This housing joins a robot's shoulder reducer and motor to its turret. Datum: turret face and joint axis, +Z toward the arm.

- Turret: six M10 threads (from 30°, every 60°) and two dowels (60°, 240°) on PCD 270.
- Reducer: seats at Z 12; Ø184 pilot with an O-ring at Z 6, Ø220 flange, eight M8 (from 22.5°, every 45°) and one 8 mm pin (90°) on PCD 200. Its Ø115.5 gear spans Z −65 to −51. Old grease leaves by a drain screw in the flange's edge, at 45° and Z 18.
- Motor: 75 mm toward +X, behind the gear; 100 mm square, Ø95 pilot, four M8 on PCD 115, Ø40.5 pinion with its teeth 19 to 35 mm from the motor's flange.
- A turning Ø45 cable tube on the axis needs a 45×55×7 seal, renewable from behind.
- The arm's face passes at Z 38. Its Ø40 sleeved stop pin, at radius 170, spans Z 9 to 35 and travels from −92° to 153°. Stop it 3° beyond, against 26 kN. With the joint at zero, the arm's zero mark stands at X −14 on the +Y side.
- Rear face: two M4 for a harness bracket, 36 and 46 mm from the axis toward −X, and one M4 for an earth lug, at radius 56 and 230°.

The gears run in grease. We need 300 a year.

Bearing loads, gear centres and the stop all meet here, so one A356-T6 sand casting holds them in line. A core forms the grease chamber, and the seats are milled from both sides.

A 290 mm flange takes the turret screws in open notches. Its 35 mm high rim surrounds the reducer and leaves 3 mm to the arm.

The chamber floor is 18 mm thick. That holds the seal, sunk from the motor side, and lets the motor threads end before they reach the grease. A side pocket makes room for the pinion.

Two cast ears, at −110° and 171°, meet the stop pin. Each is 50 mm wide and 33 mm high. At the root, 26 kN on a 25 mm lever gives 26,000 × 25 / (33 × 50² / 6) = 47 MPa, well below the casting's 165 MPa yield.

A grease inlet and an outlet passage lie on opposite sides, so fresh grease crosses the drive.

The part in FreeCAD (millimetres):

```python
"""Shoulder gear case."""

import math

import FreeCAD as App
import Part
from FreeCAD import Vector

TRAVEL = dict(J2=(-105, 140))
STOCK = 3
DRAFT = 1
LEAD_IN = 0.5
SEAL_MOUTH = 1.5
SEAL_MOUTH_ANGLE = 30
DRILL_POINT, JIG_DRILL_POINT = 140, 118
PITCH = {4: 0.7, 6: 1, 8: 1.25}
TAP_DRILL = {4: 3.3, 6: 5, 8: 6.8}
CLEARANCE = {10: 11}
COUNTERBORE = {10: 18}
DOWEL_LENGTH = {8: 20}
DOWEL_SPARE = 0.5  # the hole that a pin enters is so much deeper than it needs


def polar(r, degrees, x=0, y=0):
    return x + r * math.cos(math.radians(degrees)), y + r * math.sin(math.radians(degrees))


def ring(pcd, count, start=0, x=0, y=0):
    return [polar(pcd / 2, start + 360 * k / count, x, y) for k in range(count)]


def corners(width, height, x=0, y=0):
    return [(x + u * width / 2, y + v * height / 2) for u, v in ((1, 1), (-1, 1), (-1, -1), (1, -1))]


def mirrored(points):
    """The same points as seen from the other side of a joint."""
    return [(x, -y) for x, y in points]


def rounded(width, height, r, x=0, y=0):
    """The corner circles of a rounded rectangle."""
    return [(u, v, r) for u, v in corners(width - 2 * r, height - 2 * r, x, y)]


def grown(circles, by):
    return [(x, y, r + by) for x, y, r in circles]


def turn_about(axis, degrees):
    return App.Rotation(axis, degrees)


X_AXIS, Z_AXIS = Vector(1, 0, 0), Vector(0, 0, 1)


def above(z, x=0, y=0, turn=0):
    """A face that looks toward +Z."""
    return App.Placement(Vector(x, y, z), turn_about(Z_AXIS, turn))


def below(z, x=0, y=0, turn=0):
    """A face that looks toward -Z."""
    return App.Placement(Vector(x, y, z), turn_about(Z_AXIS, turn) * turn_about(X_AXIS, 180))


# AC servomotor with brake and absolute encoder
motor_frame, motor_pilot, motor_pcd, motor_screw, motor_flange = 100, 95, 115, 8, 10
MOTOR_PILOT_HEIGHT = 3
MOTOR_SCREW_LENGTH = {8: 20}  # their holes end short of the grease
O_RING_CORD, O_RING_GLAND, MOTOR_RING = 2, 1.6, 50

# Spur stage round a hollow axis, with the cable tube that runs through it
MODULE = 1.5
GEAR_WIDTH = 14
teeth, pinion_teeth, tube, seal = 75, 25, 45, 55
centres = MODULE * (teeth + pinion_teeth) / 2
CASE_PLATE = 12
CASE_FLOOR = 18
DOWEL = 8
MOUNT_SEAT = 19
LUG_R = 56
SEAL_SUNK, SEAL_SEAT = 6, 9  # the lip seal goes in from the motor's side, in sight, once the reducer is home and has centred the tube
INLET_SLOPE, INLET_SUNK, OUTLET_D, RIB_HALF = 20, 10, 11, 11

# A soft steel pin in a polyurethane sleeve stands in the link, at the radius stop_r, and meets an ear of the gear case
stop_r, stop_neck, stop_ear = 170, 20, 50
stop_overrun = 3  # degrees from the controller's limit to the first touch
EAR_DROP = 2
EAR_REACH = 15
J2_STOP_ANGLE = 13
MARK_TICK, J2_MARK_X = 10, -24

# Gear case with its hollow reducer. The link that holds it ends at z = 0; the motor lies toward +X
flange, height, recess = 290, 35, 240
mount_pcd, mount_screw = 270, 10
reducer, reducer_flange, pilot = 220, 12, 184
case_pcd, case_screw = 200, 8
back = -47
inlet_angle, lug_angle, bracket_angle = 225, 230, 180
zero = (90, J2_MARK_X + MARK_TICK)  # angle of the zero tick, and how far it lies beside that radius
BRACKET_HOLES = [(36, 0), (46, 0)]

# Where the ears stand, for a pin that travels between these angles of the case
beyond = stop_overrun + math.degrees(math.asin((stop_ear / 2 + stop_neck) / stop_r))
ears = (J2_STOP_ANGLE + TRAVEL["J2"][0] - beyond, J2_STOP_ANGLE + TRAVEL["J2"][1] + beyond)

gear_top = back - 4
floor = gear_top - GEAR_WIDTH - 2
motor_face = floor - CASE_FLOOR
mount_holes = ring(mount_pcd, 6, 30)
mount_dowels = ring(mount_pcd, 2, 60)
case_holes = ring(case_pcd, 8, 22.5)
case_dowel = [(0, case_pcd / 2)]
motor_holes = ring(motor_pcd, 4, 45, centres)

# The grease nipple's seat. Its drilling slopes down to the chamber, under the reducer's O-ring
inlet_r = flange / 2 - INLET_SUNK
inlet = App.Placement(
    Vector(*polar(inlet_r, inlet_angle), (inlet_r - pilot / 2) * math.tan(math.radians(INLET_SLOPE))),
    turn_about(Z_AXIS, inlet_angle + 90) * turn_about(X_AXIS, 90 - INLET_SLOPE))

# A face on the way to the reducer's drain screw
outlet = App.Placement(
    Vector(*polar(-flange / 2, inlet_angle), CASE_PLATE + reducer_flange / 2),
    turn_about(Z_AXIS, inlet_angle + 270) * turn_about(X_AXIS, 90))

# Outline of the gear chamber with its motor pad
pad_x, pad_y = motor_holes[0]
pad_edge = motor_frame / 2 - pad_y + 1
cup = [(0, 0, case_pcd / 2 + case_screw + 2), (pad_x, -pad_y, pad_edge), (pad_x, pad_y, pad_edge)]


def outline(circles, z=0):
    """The band stretched round circles (x, y, r), which are listed anticlockwise."""
    if len(circles) == 1:
        x, y, r = circles[0]
        return Part.Wire([Part.makeCircle(r, Vector(x, y, z))])
    following = circles[1:] + circles[:1]
    ways = [math.degrees(math.atan2(b[1] - a[1], b[0] - a[0]) - math.acos((a[2] - b[2]) / math.hypot(b[0] - a[0], b[1] - a[1])))
            for a, b in zip(circles, following)]
    edges = []
    for (x, y, r), (u, v, s), come, go in zip(circles, following, ways[-1:] + ways, ways):
        arc = [Vector(*polar(r, come + (go - come) % 360 * part, x, y), z) for part in (0, 0.5, 1)]
        edges.append(Part.Arc(*arc).toShape())
        edges.append(Part.LineSegment(arc[-1], Vector(*polar(s, go, u, v), z)).toShape())
    return Part.Wire(edges)


def prism(circles, z0, z1, plane=App.Placement()):
    body = Part.Face(outline(circles, z0)).extrude(Vector(0, 0, z1 - z0))
    return body.transformed(plane.toMatrix())


def drafted(circles, z0, z1, edge=0, draft=DRAFT):
    """A body that has its outline at z0 and narrows toward z1, where its edge is rounded."""
    length = abs(z1 - z0)
    narrowed = grown(circles, -length * math.tan(math.radians(draft)))
    if len(circles) == 1:
        x, y, r = circles[0]
        s = narrowed[0][2]
        low, high = (r, s) if z1 > z0 else (s, r)
        body = Part.makeCone(low, high, length, Vector(x, y, min(z0, z1)))
    else:
        body = Part.makeLoft([outline(circles, z0), outline(narrowed, z1)], True, True)
    if edge:
        body = body.makeFillet(edge, [e for e in body.Edges if all(abs(v.Z - z1) < 1e-5 for v in e.Vertexes)])
    return body


def turned(profile, plane=App.Placement()):
    """A body of revolution about Z through the corners (r, z)."""
    points = [Vector(r, 0, z) for r, z in profile]
    section = Part.Face(Part.makePolygon(points + points[:1]))
    return section.revolve(Vector(0, 0, 0), Z_AXIS, 360).transformed(plane.toMatrix())


def skim(plane, circles):
    """An open face, cleaned up to its plane."""
    return prism(grown(circles, 5), 0, STOCK + 2, plane)


def pocket(plane, circles, height, island=None):
    """A floor on the plane with upright walls, round an island if there is one."""
    room = prism(circles, 0, height + 1, plane)
    return room.cut(prism(island, 0, height + 1, plane)) if island else room


def bore(plane, d, depth, fit=True, stock=0, lead=(LEAD_IN, 45)):
    """A round seat. A seat that fits has a lead-in, given by its depth and its angle from the axis."""
    r, (deep, angle) = d / 2, lead
    mouth = [(r, -deep), (r + deep * math.tan(math.radians(angle)), 0)] if fit else [(r, stock + 0.5)]
    return turned([(0, -depth), (r, -depth), *mouth, (0, mouth[-1][1])], plane)


def holes(plane, points, d, depth, kind="drill", deeper=0, jig=False):
    """Drilled, reamed or tapped holes; d is a tapped hole's thread and depth its full thread."""
    drill = TAP_DRILL[d] if kind == "tap" else d - 0.2 * (kind == "ream")
    drilled_depth = depth + deeper + (2 * PITCH[d] if kind == "tap" else 1.5 * (kind == "ream"))
    point = drill / 2 / math.tan(math.radians((JIG_DRILL_POINT if jig else DRILL_POINT) / 2))
    r, top = d / 2, 0.5
    tip = [(drill / 2, -drilled_depth), (drill / 2, -depth)] if drilled_depth > depth else []
    hole = turned([(0, -drilled_depth - point), *tip, (r, -depth), (r, top), (0, top)])
    return [hole.transformed((plane * App.Placement(Vector(x, y, 0), App.Rotation())).toMatrix()) for x, y in points]


def tick(plane, x, start, end, depth=0.8):
    """A V-groove of 90 degrees along Y, cut inward over an edge."""
    v = [(0, -depth), (depth + 0.5, 0.5), (-depth - 0.5, 0.5)]
    points = [Vector(x + u, start, z) for u, z in v]
    groove = Part.Face(Part.makePolygon(points + points[:1])).extrude(Vector(0, end - start, 0))
    tip = plane * App.Placement(Vector(x, end, 0), App.Rotation())
    return [groove.transformed(plane.toMatrix()), turned([*v[:2], (0, 0.5)], tip)]


def dowel_holes(plane, points, d, spare=DOWEL_SPARE):
    return holes(plane, points, d, DOWEL_LENGTH[d] / 2 + spare, "ream")


def gear_case_skin():
    top = height - EAR_DROP
    skin = drafted([(0, 0, flange / 2)], -STOCK, height + STOCK)
    skin = skin.fuse(drafted(cup, -STOCK, motor_face - STOCK)).removeSplitter()
    # the seam of the recess lies under a rib
    hollow = drafted([(0, 0, recess / 2 + 1)], height + STOCK, CASE_PLATE + STOCK, 2, draft=2)
    skin = skin.cut(hollow.rotated(Vector(0, 0, 0), Z_AXIS, inlet_angle))
    for a in (inlet_angle, inlet_angle + 180):
        rib = [(*polar(r, a), RIB_HALF) for r in (reducer / 2 + 4 + RIB_HALF, flange / 2 - RIB_HALF - 4)]
        skin = skin.fuse(drafted(rib, CASE_PLATE, top, draft=2))
    for a in ears:
        foot, tip = flange / 2 - 14, stop_r + EAR_REACH
        ear = drafted(rounded(tip - foot, stop_ear, 5, (foot + tip) / 2), -STOCK, top, 2)
        skin = skin.fuse(ear.rotated(Vector(0, 0, 0), Z_AXIS, a))
    skin = skin.cut(drafted(rounded(30, 60, 8, 0, 15), 30, 0, draft=10).transformed(inlet.toMatrix()))
    return skin.removeSplitter()


def gear_case_room():
    return drafted([(0, 0, pilot / 2 - STOCK)], CASE_PLATE + STOCK + 1, floor + STOCK, 3)


def gear_case_cuts():
    top, plate, under, behind = above(height), above(CASE_PLATE), below(0), below(motor_face)
    # the seams of the motor's seats lie toward the cable tube, where the pilot is open
    pad = below(motor_face, centres, turn=180)
    o_ring_face = below(motor_face + MOTOR_PILOT_HEIGHT, centres, turn=180)
    notch = COUNTERBORE[mount_screw] / 2
    angle, aside = zero
    inlet_depth = round(((flange - pilot) / 2 - INLET_SUNK + STOCK) / math.cos(math.radians(INLET_SLOPE)))
    return [
        # Motor face
        skim(behind, cup),
        # Mounting face
        pocket(under, [(0, 0, stop_r + EAR_REACH + 22)], STOCK, island=grown(cup, 1)),
        # Motor pilot
        bore(pad, motor_pilot, MOTOR_PILOT_HEIGHT + 0.5),
        # Pinion pocket
        bore(pad, MODULE * pinion_teeth + 4.5, gear_top + 3 - motor_face, fit=False),
        # Motor O-ring seat
        bore(o_ring_face, MOTOR_RING + 2.5 * O_RING_CORD, O_RING_GLAND, fit=False),
        # Cable tube clearance
        bore(behind, tube + 3, CASE_FLOOR + STOCK + 1, fit=False),
        # Way in for the lip seal
        bore(behind, seal + 4, SEAL_SUNK, fit=False),
        # Lip seal seat
        bore(below(motor_face + SEAL_SUNK), seal, SEAL_SEAT, lead=(SEAL_MOUTH, SEAL_MOUTH_ANGLE)),
        # Motor screws
        *holes(behind, motor_holes, motor_screw, MOTOR_SCREW_LENGTH[motor_screw] - motor_flange + 2, "tap"),
        # Dowels
        *dowel_holes(under, mirrored(mount_dowels), DOWEL),
        # Rim
        skim(top, [(0, 0, flange / 2)]),
        # Reducer seat
        bore(above(CASE_PLATE + STOCK), reducer + 4, STOCK, fit=False),
        # Reducer pilot
        bore(plate, pilot, CASE_PLATE + 2),
        # Chamber floor
        bore(above(floor + STOCK), pilot - 9, STOCK, fit=False, stock=3),
        # Screw notches
        *[pocket(above(MOUNT_SEAT), [(*polar(r, a), notch) for r in (mount_pcd / 2, flange / 2 + 4)], height - MOUNT_SEAT)
          for a in range(30, 360, 60)],
        # Mounting screws
        *holes(above(MOUNT_SEAT), mount_holes, CLEARANCE[mount_screw], MOUNT_SEAT + 1),
        # Reducer dowel
        *dowel_holes(plate, case_dowel, case_screw, 0),
        # Reducer screws
        *holes(plate, case_holes, case_screw, 16, "tap"),
        # Earth screw
        *holes(below(motor_face, *polar(LUG_R, lug_angle), lug_angle), [(0, 0)], 4, 8, "tap"),
        # Harness bracket
        *holes(below(motor_face, turn=bracket_angle), BRACKET_HOLES, 4, 9.5, "tap"),
        # Zero tick
        *tick(above(height, turn=angle - 90), aside, flange / 2 + 3, flange / 2 - 12),
        # Grease inlet
        *holes(inlet, [(0, 0)], 6, 8, "tap", deeper=inlet_depth - 8),
        # Grease outlet
        *holes(outlet, [(0, 0)], OUTLET_D, (flange - reducer) / 2 - 1, jig=True),
    ]


case = gear_case_skin().cut(gear_case_room())
case = case.cut(gear_case_cuts())

result = case.removeSplitter()
Part.show(result)
```
